The cup is the part of a paper feeder's sucker that touches and seals on the sheet. Its back lies on a flat plate of 25 mm diameter, the datum. A retaining disc holds it from the front: a 14 mm boss keeps the disc's underside 1.5 mm from the datum, and the disc, 26 mm across, has its front face at 3.1 mm. The underside is bevelled at 45° outside 24 mm diameter.

The cup must seal before the paper reaches the disc, on sheets that don't lie quite flat. It works at 40 to 60 kPa of vacuum, 100 times a minute, and must hold 17 N without marking print. The lip may be up to 45 mm across. It is a wearing part, with 2,000 needed for new units each year.

Natural rubber is soft enough to follow the sheet and springs back quickly between picks. The cup is pressed in a two-part mould; its open dish has no undercut.

The flat flange is 1.8 mm thick. The 1.5 mm gap squeezes it by 0.3 mm, so it seals without a separate gasket. Its 13.6 mm hole stretches over the 14 mm boss and centres the cup.

From 25 mm diameter the wall rises at 41°, still 1.8 mm thick, to a lip about 40 mm across. The lip stands about 4.7 mm ahead of the disc's face, which is the travel it has to find the paper and seal. Its square-cut end touches with the inner edge first, on a 37.6 mm circle: 1,110 mm² × 40 kPa = 44 N with a perfect seal, against 17 N. Rounding of 1 mm at the bend spreads the flexing, and 0.3 mm at the lip protects the print.

The model, in build123d:

```python
"""Cup. A dish of even wall with a square-cut lip, drawn free; origin on its back."""

from math import cos, radians, sin, tan
from build123d import *

EDGE = 0.3
HOLDER_D = 25
CUP_D, CUP_WALL, CUP_ANGLE = 40, 1.8, 41
CUP_HOLE = 13.6
CUP_DEPTH = (CUP_D - HOLDER_D) / 2 * tan(radians(CUP_ANGLE))

slope = radians(CUP_ANGLE)
knee, rim = HOLDER_D / 2, CUP_D / 2
with BuildPart() as part:
    with BuildSketch(Plane.XZ) as section:
        Polygon((CUP_HOLE / 2, 0), (knee, 0), (rim, CUP_DEPTH), (rim - CUP_WALL * sin(slope), CUP_DEPTH + CUP_WALL * cos(slope)),
                (knee - CUP_WALL * tan(slope / 2), CUP_WALL), (CUP_HOLE / 2, CUP_WALL), align=None)
        fillet(section.vertices().sort_by(Axis.X)[2:4], 1)
        fillet(section.vertices().sort_by(Axis.X)[-2:], EDGE)
    revolve(axis=Axis.Z)

result = part.part
```
